Two of these per bench hold the wheels on which it is rolled away, 8,000 a year in all. Take as datum a level line on the rear face of the steel base tube (3 mm wall); the fork joins that face and must not rise above the line.

- The wheel is 70 mm in diameter and 38 mm long over its bushes, on an M8 axle 43.5 mm behind the face and 46 mm below the line. It needs 1 to 2 mm of end play.
- The floor is 85 mm below the line.
- A plate with a rubber pad closes the fork's rear end, 85.5 mm behind the face. The pad's lower rear corner is 98.5 mm behind the face and 38 mm below the line. As the bench is tipped up on its wheels, that corner must be the first thing to touch the floor.

Each fork takes up to 133 N, half the bench's weight.

A U-shaped channel holds the axle on both sides, and one piece of steel sheet makes it. The sheet is 3 mm, like the tube wall that it is welded to. At this number a press die that pierces, trims and bends it pays.

The cheeks stand 39.5 mm apart inside: the 38 mm hub plus 1.5 mm of play, part of which the powder coat takes up. The channel is 45.5 mm wide outside, 56 mm high and 85.5 mm long. Its bends have a 3 mm inside radius, one sheet thickness. The 9 mm axle holes clear the M8 bolt and lie far from the bends.

The cheeks' lower rear corners are cut off on a slope, from 38 mm high at the tip to full height 17 mm further in. Left square, they would scrape the floor at about 41 degrees of tilt, before the rubber pad arrives at about 47.

The part in CadQuery (millimetres):

```python
"""Fork. A channel along x from its rear tip to the base tube's face; the web lies on z = 0, level with the brief's datum line, and z runs down toward the floor."""

import cadquery as cq

TUBE = 75
SHEET = 3
BEAM_L = 1208
POST_PITCH = 952
FORK_H = 56
BEND_R = 3
FORK_PLAY = 1.5  # the wheel's end play, which takes up the coat and the bends' scatter
FORK_TIP, FORK_SLOPE, FORK_PLATE_T = 38, 17, 5
AXLE_HOLE = 9
AXLE_DOWN = 46
AXLE_FROM_TIP = 42
HUB_L = 38
FORK_BUMPER_T = 8
PLUG_HEAD = 8  # head of the rubber plug in the end of the bench's beam, on which the bench also stands when stored on end
MID_Z = PLUG_HEAD + BEAM_L / 2
REAR_Z = MID_Z - POST_PITCH / 2
FORK_Z = FORK_BUMPER_T + FORK_PLATE_T
FORK_L = REAR_Z - TUBE / 2 - FORK_Z
FORK_W = HUB_L + FORK_PLAY + 2 * SHEET

inside = (
    cq.Workplane("XY", origin=(0, 0, SHEET))
    .box(FORK_L, FORK_W - 2 * SHEET, FORK_H, centered=(False, True, False))
    .edges("|X").edges("<Z")
    .fillet(BEND_R)
)

cuts = (
    cq.Workplane("XZ")
    .polyline([(0, FORK_TIP), (FORK_SLOPE, FORK_H), (0, FORK_H)])
    .close()
    .moveTo(AXLE_FROM_TIP, AXLE_DOWN)
    .circle(AXLE_HOLE / 2)
    .extrude(FORK_W, both=True)
)

fork = (
    cq.Workplane("XY")
    .box(FORK_L, FORK_W, FORK_H, centered=(False, True, False))
    .edges("|X").edges("<Z")
    .fillet(BEND_R + SHEET)
    .cut(inside)
    .cut(cuts)
)

result = fork
```
